- Steadies the lower end of a hanging linear actuator that lifts a tool by a rope.
- Heights are from the top face of the 10 mm steel base plate, on the actuator's axis.
- The plate has a 38 mm hole there.
- The actuator hangs from a pin at +197. Its tube, 32 mm across, ends at +12.
- A 20 mm rod, with an eye 22 x 11 mm in section, travels through the hole.
- The rope pulls up to 600 N. When the tool has swung aside, about 120 N of this acts sideways at the rod's eye, at -58.
- Splash water comes from below.
- 4,000 a year, two per machine.

The sideways pull has to be caught close to the tube's end. With 120 N at -58 and the pin at +197, a guide at about +19 takes 120 x 255 / 178 = 172 N.

The collar is turned from S235 tube, so that it welds to the steel plate. Its bore is 32.2 mm, 0.1 mm clear of the tube all round, and also lets the rod's eye through. It stands 26 mm above the plate and so overlaps the tube by 14 mm.

Below, a 37.6 mm spigot fills the plate's hole over its full 10 mm and centres the collar for welding. The 44 mm upper part forms a shoulder that sets the height. The wall is 5.9 mm above the plate and 2.7 mm in the hole. It is coated together with the frame. Only the upper 16 mm of its bore, round the tube, is masked, as paint would take up most of the 0.1 mm there. Left bare, this part would rust in the splash water and grip the tube, so it is packed with water-resistant grease before the actuator goes in.

The part in OpenSCAD (millimetres):

```openscad
// Actuator collar. Here z counts from the floor; the plate's top face, the brief's zero, lies at BASE_TOP.

$fn = 96;

BASE_Z = 228;
BASE_TOP = 238;
COLLAR_TOP = 264;
NECK_D = 37.6;
COLLAR_D = 44;
BORE_D = 32.2;
c = 0.5;  // chamfer on each edge that stands out

// The (radius, z) outline of the collar.
module profile() {
    neck = NECK_D / 2;
    rim = COLLAR_D / 2;
    bore = BORE_D / 2;
    polygon([
        // outside, upwards
        [neck - c, BASE_Z], [neck, BASE_Z + c], [neck, BASE_TOP],
        [rim - c, BASE_TOP], [rim, BASE_TOP + c],
        [rim, COLLAR_TOP - c], [rim - c, COLLAR_TOP],
        // bore, downwards
        [bore + c, COLLAR_TOP], [bore, COLLAR_TOP - c],
        [bore, BASE_Z + c], [bore + c, BASE_Z]
    ]);
}

rotate_extrude() profile();
```
